Inside a robot joint, this part sits between motor and reducer and carries the front end of the motor's shaft. Heights count from the motor case's face, toward the reducer. The case has a pilot of 79.96 mm, 1.2 mm high. The reducer's fixed flange lies at 4 mm: 110 mm outside, 90 mm bore, 3 mm thick. Twelve M4 screws on a 102 mm circle pass through the whole stack and carry the joint's 150 N m. Beyond 6.5 mm the reducer leaves a round room of 62 mm, up to 28 mm high. The shaft's ball bearing is 30 x 42 x 7 and begins at 4.6 mm. It must hold a thrust of about 150 N both ways. The reducer's grease must not reach the motor, either along the shaft, which takes a 30 x 40 x 4 lip seal, or through the joint face. We build 180 a year.

Motor, shaft and reducer must share one axis, so I turn the plate from 6061 and cut the 80 mm recess and the bearing seat in one chucking. A raised register of 89.96 mm centres the reducer on the other side.

The rim is 4 mm thick with twelve 4.5 mm holes. It is clamped between case and reducer, so friction carries the torque through it.

For thrust both ways, the bearing lies between a shoulder on the reducer's side and a snap ring on the motor's side. 1.5 mm of metal stands behind the ring's groove.

A boss of 50 mm reaches into the reducer's 62 mm room and holds the lip seal beyond the bearing. It ends 18.7 mm above the case's face, well short of the 28 mm allowed. A groove 2 mm wide and 1.2 mm deep, inside the screw circle, takes an O-ring of 1.5 mm cord and closes the joint face.

The part in build123d (millimetres):

```python
"""Large bearing plate. The motor case's face lies at z = 17, and z points toward the reducer."""

import math
from types import SimpleNamespace as Sizes
from build123d import *

CLEAR = {2: 2.4, 3: 3.4, 4: 4.5, 5: 5.5, 6: 6.6, 8: 9, 10: 11, 12: 12.5, 16: 18}
O_GROOVE = {1: (1.4, 0.8), 1.5: (2, 1.2)}  # width and depth of a face groove, by the O-ring's cord
LEAD_IN = 0.5
SLIP, MILLED_SLIP = 0.04, 0.15  # play of a close and of an easy pilot
SEAT_FIT, JOURNAL_FIT, SLIDING_FIT = 0.008, 0.004, 0.02  # ball bearings: interference of tight rings, play of a sliding one
SLANT = 12
CAP_LIP = 3
LARGE = Sizes(
    barrel=118, wall=5, front=60.5, branch=114, branch_face=68, blend=4, seam=-46, cap=-78.5, cap_top=113, cap_wall=4, cap_edge=4,
    ring=116, floor=61, rim=72, rated=115, peak=150,  # lasting: 1.65 N m of the motor x 101 x 0.7; the reducer bears 140
    cup=104, neck_bore=90, radial=6, radial_l=8, radials=12, seat_drill=2,  # 3 N m on each rim screw clamps the shoulder with 18 kN
    bore=110.6, shelf=12, shelf_t=10, notch=(12, 48.5), case=84, case_face=17, case_floor=-19, case_back=-29, skirt=80,
    size=25, reducer=110, circle=102, bolt=4, bolts=12, bolt_l=40, hat=21, hat_bore=90, race=24, race_top=44, rollers=87, roller=5.6,
    teeth=63.5, spline=45, spline_top=55, spline_d=85, wave_hub=7, out_circle=77, out_bolts=16, out_l=25, plug=52, out_seal=(102, 112, 4),
    hat_ring=(92, 1.5), spline_ring=(66, 1.5),  # O-rings inside the reducer's two bolt circles
    stator=70, stack=24, stack_z=-13, overhang=5, gap=51, rotor_bore=40, stator_rim=2,
    bearing=(30, 42, 7), seal=(30, 40, 4), nose_seal=(26, 34, 4), boss=50, shoulder=36, abutment=33, end=29, flats=27, shaft_bore=23,
    snap=(1.5, 2.3), grooves=(43.2, 29, 28),  # flat wire snap rings SB 42, SW 30 and SW 29
    tube=(21, 17), hub=27, tail_bearing=(20, 27, 4), brake=76, brake_h=16, brake_l=20, stud_circle=64, encoder=44,
    board=92, board_hole=24, board_flat=42, last_standoff=10, lead_hole=7,
    lane=45, trunk=5, phase_lead=1.8, port=40, motor_port=(0, -31.5), tube_port=24, branch_port=(32, -4))
SMALL = Sizes(
    barrel=77, wall=4, front=45, branch=74, branch_face=46, blend=3, seam=-31, cap=-59, cap_top=74, cap_wall=3, cap_edge=4,
    ring=75, floor=45.5, rim=54, rated=14, peak=28,  # lasting: what the reducer bears; the motor gives 0.42 N m x 101 x 0.7 = 30
    cup=66, neck_bore=54, radial=4, radial_l=6, radials=8, seat_drill=1.5,  # 1 N m on each rim screw clamps the shoulder with 6 kN
    bore=70.6, shelf=10, shelf_t=8, notch=(10, 32.5), case=56, case_face=14, case_floor=-10, case_back=-16, skirt=53,
    size=14, reducer=70, circle=64, bolt=3, bolts=8, bolt_l=30, hat=17, hat_bore=56, race=19.5, race_top=33, rollers=53, roller=3.6,
    teeth=35.6, spline=34, spline_top=40, spline_d=50, wave_hub=3.5, out_circle=44, out_bolts=8, out_l=20, plug=38, out_seal=(64, 72, 3),
    hat_ring=(57, 1), spline_ring=(37, 1),  # O-rings inside the reducer's two bolt circles
    stator=50, stack=14, stack_z=-5, overhang=4, gap=35, rotor_bore=26, stator_rim=1.6,
    bearing=(20, 27, 4), seal=(20, 26, 4), nose_seal=(17, 23, 3), boss=32, shoulder=24, abutment=22, end=19, flats=17.5, shaft_bore=14,
    snap=(1.2, 1.75), grooves=(27.8, 19.2, 18.2),  # flat wire snap rings SB 27, SW 20 and SW 19
    tube=(13, 10), hub=18, tail_bearing=(12, 18, 4), brake=52, brake_h=12, brake_l=14, stud_circle=44, encoder=28,
    board=65, board_hole=15, board_flat=27, last_standoff=8, lead_hole=5,
    lane=30, trunk=3.5, phase_lead=1.3, port=27, motor_port=(-2.5, -21), tube_port=17, branch_port=(18, -2))
PILOT = 1.5
FLOAT = 0.3
SNAP_PLAY = 0.1
SNAP_LAND = 1.5
WAVE_H = 1
FIRST_STANDOFF = 6
SECOND_STANDOFF = 8
TAIL_T = 2
BOARD_T = 1.6
for j in (LARGE, SMALL):
    j.neck_l = j.rim - j.floor - FLOAT
    j.radial_z = (j.rim - j.floor) / 2  # from the neck's shoulder
    j.groove = j.snap[0] + SNAP_PLAY
    j.front_bearing = j.case_face + PILOT + SNAP_LAND + j.groove
    j.bearing_end = j.front_bearing + j.bearing[2]
    j.seal_z = j.bearing_end + j.groove + 1
    j.wave_top, j.nose = j.spline + j.wave_hub, j.floor - PILOT - 1
    j.out_seal_z = j.plug + 0.5
    j.bearing_seat, j.sliding_seat, j.journal = j.bearing[1] - SEAT_FIT, j.bearing[1] + SLIDING_FIT, j.bearing[0] + JOURNAL_FIT
    j.spring_seat = j.case_floor - j.bearing[2] - WAVE_H
    j.register = j.barrel - 2 * j.wall + 3
    j.register_floor = j.seam + math.ceil(j.register / 2 * math.tan(math.radians(SLANT))) + CAP_LIP + 1
    j.across_flats = j.flats - MILLED_SLIP
    j.brake_back = j.case_back - j.brake_h
    j.tail = j.brake_back - FIRST_STANDOFF
    j.tail_hub = j.tail - j.tail_bearing[2] - 0.5
    j.tube_end = j.tail_hub - 4
    j.board_z = j.tail - TAIL_T - SECOND_STANDOFF
    j.cap_seat = j.board_z - BOARD_T - j.last_standoff
DOWN = (Align.CENTER, Align.CENTER, Align.MAX)
FLIP = Rot(180, 0, 0)


def polar(radius, angle):
    return radius * math.cos(math.radians(angle)), radius * math.sin(math.radians(angle))


def bolt_circle(diameter, count, start=0):
    return [polar(diameter / 2, start + 360 * k / count) for k in range(count)]


def on_face(spots, z, under=False):
    """Places on a level face; their z points out of it."""
    return [Pos(x, y, z) * (FLIP if under else Rot()) for x, y in spots]


def section(*points):
    """The half section of a turned piece, from (diameter, z) or (diameter, z, chamfer)."""
    spots, line = [Vector(p[0] / 2, p[1]) for p in points], []
    for k, (point, spot) in enumerate(zip(points, spots)):
        near = (spots[k - 1], spots[(k + 1) % len(spots)])
        line += [spot + (other - spot).normalized() * point[2] for other in near] if len(point) > 2 else [spot]
    with BuildSketch(Plane.XZ) as sketch:
        with BuildLine():
            Polyline(line, close=True)
        make_face()
    return sketch.sketch


def drilled(places, diameter, depth):
    with Locations(*places):
        Cylinder(diameter / 2, depth, align=DOWN, mode=Mode.SUBTRACT)


def o_groove(ring):
    """Middle diameter, width and depth of a face groove; the ring lies against its outer wall."""
    (bore, cord), (width, depth) = ring, O_GROOVE[ring[1]]
    return bore + 2 * cord - width, width, depth


def o_groove_cut(ring, face):
    middle, width, depth = o_groove(ring)
    with BuildSketch(face) as groove:
        Circle((middle + width) / 2)
        Circle((middle - width) / 2, mode=Mode.SUBTRACT)
    extrude(groove.sketch, -depth, mode=Mode.SUBTRACT)


j = LARGE
grooved = True

recess, top, groove = j.case_face + PILOT, j.seal_z + j.seal[2] + LEAD_IN, j.front_bearing - j.groove
with BuildPart() as plate:
    revolve(section((j.skirt, j.case_face, 0.4), (j.reducer, j.case_face, 0.3), (j.reducer, j.hat, 0.3), (j.hat_bore - SLIP, j.hat), (j.hat_bore - SLIP, j.hat + PILOT, 0.4),
                    (j.boss, j.hat + PILOT), (j.boss, top, LEAD_IN), (j.seal[1], top, LEAD_IN), (j.seal[1], j.seal_z), (j.shoulder, j.seal_z), (j.shoulder, j.bearing_end),
                    (j.bearing_seat, j.bearing_end), (j.bearing_seat, j.front_bearing), (j.grooves[0], j.front_bearing), (j.grooves[0], groove), (j.bearing_seat, groove),
                    (j.bearing_seat, recess, 0.3), (j.skirt, recess)), Axis.Z)
    drilled(on_face(bolt_circle(j.circle, j.bolts, 180 / j.bolts), j.hat), CLEAR[j.bolt], j.hat - j.case_face)
    if grooved:
        o_groove_cut(j.hat_ring, Plane.XY.offset(j.hat))

result = plate.part
```
